The grower's control desk on a greenhouse robot's deck.

- Screen: 144 x 326 x 7 mm, with a 70 x 190 x 12 mm box and its plug behind. Four M3 threads in its back, 36 x 250 mm apart. It is read by someone standing beside the cart.
- Controls: one emergency stop and one reset button, each for a 22.3 mm hole, with blocks reaching about 45 mm inward.
- Deck: four holes for 3.5 mm tapping screws from below. From the first, the others lie 113 mm toward the operator and 265 mm along the cart. The cable rises 62 mm toward the operator and 200 mm along.
- Deck edges: 184 mm toward the operator and 75 mm ahead of the first hole.
- Drips and wet hands: no water may reach the screen's plug.
- The plug must be reachable after the screen is fixed.
- 20 a year, with no money for a mould.

Without a mould, a hollow body with a sloping face, bosses and drains is best printed. This is one PA12 piece with 3 mm walls, 340 mm long and 170 mm high, open below and painted.

The face slopes 30 degrees toward the operator. It overhangs the foot by 20 mm, which makes room for the screen on a narrow base. The screen drops into a 7 mm pocket and rests on a raised bed of 126 x 308 mm.

Water that creeps past its rim falls into a gutter 2.6 mm deep round the bed. A foam gasket can lie there against the bed, and two 3 mm drains lead from the low corners out under the overhang. The screen's screws come from behind, inside the dry area.

The reset sits in the upright back wall. For the stop that would be wrong: it would face away from whoever reads the screen, who would have to reach over the 170 mm high desk and feel for it, 60 mm from the reset. So the stop sits in the end wall without the service hole, 70 mm from the back wall and 60 mm above the deck. There it is in view from beside the cart, and its block has room. Through a 52 mm hole in the other end wall, long pliers reach the plug, about 250 mm inside. Three screw bosses round the hole take a cover. Four bosses, 17 mm high, take the deck screws.

CAD program (CadQuery, mm):

```python
"""Console. It stands on z = 0; -x points to the operator and +y to the cart's rear. The first deck hole is at (-13, 50)."""

import math
import cadquery as cq

CONTROL_HOLE = 22.3
PRINT_WALL, PILOT_35, PILOT_29, BOSS_H, PILOT_L = 3, 2.8, 2.3, 17, 14
CONSOLE_L = 340
CONSOLE_FOOT = 139
SCREEN_TILT, SLOPE_L, SLOPE_LOW = 30, 156, (-157, 92)
SCREEN, SCREEN_BACK, SCREEN_SCREWS = (144, 326, 7), (70, 190, 12), (36, 250)
SCREEN_FLOOR, SCREEN_BED, GUTTER, DRAIN = 6, (126, 308), 2.6, 3  # the screen lies on a raised bed, with a gutter round it
CONSOLE_SCREWS = [(x, y) for x in (-13, -126) for y in (50, 315)]
END_PLATE_SCREWS, SERVICE_HOLE = ((-49, 108), (-49, 33), (-110, 71)), (-69, 71, 52)
CONSOLE_STOP, CONSOLE_RESET = (-70, 60), (190, 80)  # x and z in the end wall without the service hole, in view of the operator; y and z in the back wall


def polar(radius, angle):
    return cq.Vector(radius * math.cos(math.radians(angle)), radius * math.sin(math.radians(angle)), 0)


def grid(across, along):
    return [(x * across / 2, y * along / 2) for x in (-1, 1) for y in (-1, 1)]


middle, along_slope = polar(SLOPE_L / 2, SCREEN_TILT), polar(1, SCREEN_TILT)
SLOPE = cq.Plane(
    origin=(SLOPE_LOW[0] + middle.x, CONSOLE_L / 2, SLOPE_LOW[1] + middle.y),
    xDir=(along_slope.x, 0, along_slope.y),
    normal=(-along_slope.y, 0, along_slope.x),
)  # middle of the console's sloping face
BUTTON_SEATS = {
    "Stop button": cq.Plane(origin=(CONSOLE_STOP[0], CONSOLE_L, CONSOLE_STOP[1]), xDir=(1, 0, 0), normal=(0, 1, 0)),
    "Reset button": cq.Plane(origin=(0, *CONSOLE_RESET), xDir=(0, 0, -1), normal=(1, 0, 0)),
}


def console_outline():
    """Across the console; its back wall is x = 0."""
    (x, z), peak = SLOPE_LOW, polar(SLOPE_L, SCREEN_TILT)
    front, back = (-CONSOLE_FOOT, z - 40), (0, z + peak.y - 20)
    top, low, lip = (x + peak.x, z + peak.y), (x, z), (x - 2, z - 8)
    foot = (-CONSOLE_FOOT, 0)
    outline = cq.Sketch().polygon([foot, (0, 0), back, top, low, lip, front, foot])
    for corner, radius in ((front, 40), (back, 22), (top, 3), (low, 3), (lip, 3)):
        outline = outline.reset().vertices(cq.selectors.NearestToPointSelector((*corner, 0))).fillet(radius)
    return outline.reset()


(x, z), rise, w = SLOPE_LOW, math.tan(math.radians(SCREEN_TILT)), PRINT_WALL
roof, pocket = z - (SCREEN[2] + SCREEN_FLOOR) / math.cos(math.radians(SCREEN_TILT)), (SCREEN[0] + 0.8, SCREEN[1] + 0.8)
through = SCREEN[2] + SCREEN_FLOOR + w

console = cq.Workplane("XZ").placeSketch(console_outline()).extrude(-CONSOLE_L)
console = console.cut(
    cq.Workplane("XZ", origin=(0, w, 0))
    .polyline([
        (w - CONSOLE_FOOT, -1),
        (-w, -1),
        (-w, z + 48),
        (-22, roof + (-22 - x) * rise),
        (x + 7, roof + 7 * rise),
        (w - CONSOLE_FOOT, z - 38),
    ])
    .close()
    .extrude(2 * w - CONSOLE_L)
)

bosses = [(u + math.copysign(3, u + CONSOLE_FOOT / 2), v) for u, v in CONSOLE_SCREWS]
console = console.union(cq.Workplane("XY").pushPoints(bosses).rect(16, 10).extrude(BOSS_H))
console = console.cut(cq.Workplane("XY").pushPoints(CONSOLE_SCREWS).circle(PILOT_35 / 2).extrude(PILOT_L))

console = console.union(cq.Workplane("XZ").pushPoints(END_PLATE_SCREWS).circle(4).extrude(-11))
console = console.cut(cq.Workplane("XZ").pushPoints(END_PLATE_SCREWS).circle(PILOT_29 / 2).extrude(-9))
console = console.cut(
    cq.Workplane("XZ").center(*SERVICE_HOLE[:2]).circle(SERVICE_HOLE[2] / 2).extrude(-w)  # to reach the screen's plug
)
for seat in BUTTON_SEATS.values():
    console = console.cut(cq.Workplane(seat).circle(CONTROL_HOLE / 2).extrude(-w))

console = console.cut(cq.Workplane(SLOPE).rect(*pocket).extrude(-SCREEN[2]))
console = console.cut(cq.Workplane(SLOPE).rect(SCREEN_BACK[0] + 2, SCREEN_BACK[1] + 2).extrude(-through))
console = console.cut(cq.Workplane(SLOPE).pushPoints(grid(*SCREEN_SCREWS)).circle(4 / 2).extrude(-through))
console = console.cut(
    cq.Workplane(SLOPE)
    .transformed(rotate=(0, -90, 0), offset=(1 - pocket[0] / 2, 0, DRAIN / 2 - SCREEN[2] - GUTTER - 0.3))
    .pushPoints([(0, side * (pocket[1] - DRAIN - 1) / 2) for side in (-1, 1)])
    .circle(DRAIN / 2)
    .extrude(20)  # from the gutter's low corners, out under the overhang
)

bed = (
    cq.Workplane(SLOPE)
    .workplane(offset=-SCREEN[2])
    .rect(SCREEN_BED[0] - 2 * 2, SCREEN_BED[1] - 2 * 2)
    .offset2D(2)
    .extrude(-GUTTER)
)
gutter = cq.Workplane(SLOPE).workplane(offset=-SCREEN[2]).rect(*pocket).extrude(-GUTTER).cut(bed)
console = console.cut(gutter)

result = console
```
